Breakers, power supply and terminals of a transfer switch sit on one DIN rail above the live copper bars. Design the plate that carries them and also keeps dropped screws off the bars.

Datum: the plate's front face, at the DIN rail's middle.
- DIN rail, 475 mm long, at height 0; wiring ducts, 40 mm high, 60 mm deep and 600 mm long, at ±125 mm. All three have fixing holes at 0 and ±225 mm sideways. With the gear they weigh about 3 kg.
- Side rails: inner faces 677 mm apart, with 4.5 mm holes 18 mm behind the datum, at heights of +5 and -20 mm.
- A clear screen stands 142 mm ahead; its top edge is at -140 mm.
- Side guards ahead of the plate: 673 mm apart.
- An upright duct on the right, seen from the front, fills 40 mm from the side rail inward, up to 63 mm ahead.

The space between plate and screen must be roofed. The cabinet is dry inside; 300 a year.

One sheet can be both carrier and roof. I cut it from 1.5 mm galvanised DX51D and bend it three times: two sides back, and the lower edge forward as a shelf. The gear weighs only 3 kg, so 1.5 mm is enough.

The carrying face is 290 mm high, which is what two 40 mm ducts at ±125 mm take up. Nine 3.4 mm holes take tapping screws for rail and ducts. The sides are 32 mm deep and lie on the side rails, with two 6 mm holes each.

The shelf lies about 150 mm below the DIN rail's middle, under the screen's top edge, so it shuts the way over the screen. It reaches 140 mm forward and stops 2 mm behind the screen.

Beside the upright duct the shelf is cut back, 10.5 mm clear of it. Ahead of the duct it widens again to 334 mm from the middle, so that it closes up to the side guard within 2.5 mm on both sides. The lower wiring duct covers the gap beside the upright one, all but 5 mm at the front, which is too narrow for the 8 mm head of a tapping screw.

CAD program (OpenSCAD, mm):

```openscad
// Control plate. The origin is the DIN rail's middle on the front face; y points up, z to the back, and x to the left as seen from the front.

$fn = 96;

BOTH = [1, -1];
SHEET = 1.5;  // thickness and inner bend radius of frame, covers and rails
FRAME_BOTTOM = 95;
FRAME_H = 1590;
MID = FRAME_BOTTOM + FRAME_H / 2;
OPENING = 340;  // half the room between two posts
GRID = 25;
GRID_CLEAR = 6;
RAIL_X = OPENING - SHEET;
CONTROL_RAIL_Z = MID + 23.5 * GRID;
TAB_SCREW = 18;
CONTROL_Y = TAB_SCREW - GRID;
CONTROL_Z = 1485;
CONTROL_H = 290;
CONTROL_T = SHEET;
SHELF_XS = [-288, 334];  // the control plate's lower edge reaches forward to the screen and roofs the live bars
SHELF_GAP = 2;
DUCT_W = 60;
DUCT_Y = 25;
CROSS_DUCT_UP = 125;
DUCT_FRONT = DUCT_Y + DUCT_W / 2 + 3;  // shelf and side guard close up to here
DIN_SCREWS = [-9 * GRID, 0, 9 * GRID];
SWITCH_Y = 125;
SCREEN_Y = SWITCH_Y + 10;
eps = 0.01;

function row(count, pitch) = [for (k = [0:count - 1]) (k - (count - 1) / 2) * pitch];

function unit(v) = v / norm(v);
function left(v) = [-v.y, v.x];

// One side of a path with right-angled bends: s to its left, r the bend radius of the path itself.
function side(path, s, r) =
    let (n = len(path) - 1) [
        path[0] + s * left(unit(path[1] - path[0])),
        for (i = [1:1:n - 1])
            let (
                u = unit(path[i] - path[i - 1]),
                v = unit(path[i + 1] - path[i]),
                centre = path[i] + r * (v - u),
                bend = r - s * cross(u, v)
            )
            for (a = [0:360 / $fn:90]) centre + bend * (u * sin(a) - v * cos(a)),
        path[n] + s * left(unit(path[n] - path[n - 1]))
    ];

// Section of a bent sheet: path is its middle line, radius the inner bend radius.
module folded(path, thickness, radius) {
    a = side(path, thickness / 2, radius + thickness / 2);
    b = side(path, -thickness / 2, radius + thickness / 2);
    polygon(concat(a, [for (i = [len(b) - 1:-1:0]) b[i]]));
}

// A U with its back's outside on y = 0 and its legs toward +y.
module channel_section(width, depth, thickness) {
    x = (width - thickness) / 2;
    back = thickness / 2;
    folded([[-x, depth], [-x, back], [x, back], [x, depth]], thickness, thickness);
}

// A section in y and z, drawn out along x.
module prism_x(start, end)
    translate([start, 0, 0])
        rotate([90, 0, 90])
            linear_extrude(end - start)
                children();

t = CONTROL_T / 2;
shelf = -CONTROL_H / 2 - 3 * CONTROL_T;
shelf_front = CONTROL_Y + SHELF_GAP - SCREEN_Y;

difference() {
    union() {
        rotate([90, 0, 0])
            linear_extrude(CONTROL_H, center = true)
                channel_section(2 * RAIL_X, 32, CONTROL_T);

        prism_x(SHELF_XS[0], SHELF_XS[1])
            folded([[-CONTROL_H / 2 + eps, t], [shelf, t], [shelf, shelf_front]], CONTROL_T, CONTROL_T);

        // ahead of the duct
        prism_x(-SHELF_XS[1], 0)
            translate([shelf - t, shelf_front])
                square([CONTROL_T, CONTROL_Y - DUCT_FRONT - shelf_front]);
    }

    for (x = DIN_SCREWS, y = row(3, CROSS_DUCT_UP))
        translate([x, y, -eps])
            cylinder(d = 3.4, h = CONTROL_T + 2 * eps);

    for (s = BOTH)
        translate([0, CONTROL_RAIL_Z + s * GRID / 2 - CONTROL_Z, TAB_SCREW])
            rotate([0, 90, 0])
                cylinder(d = GRID_CLEAR, h = 2 * (RAIL_X + eps), center = true);
}
```
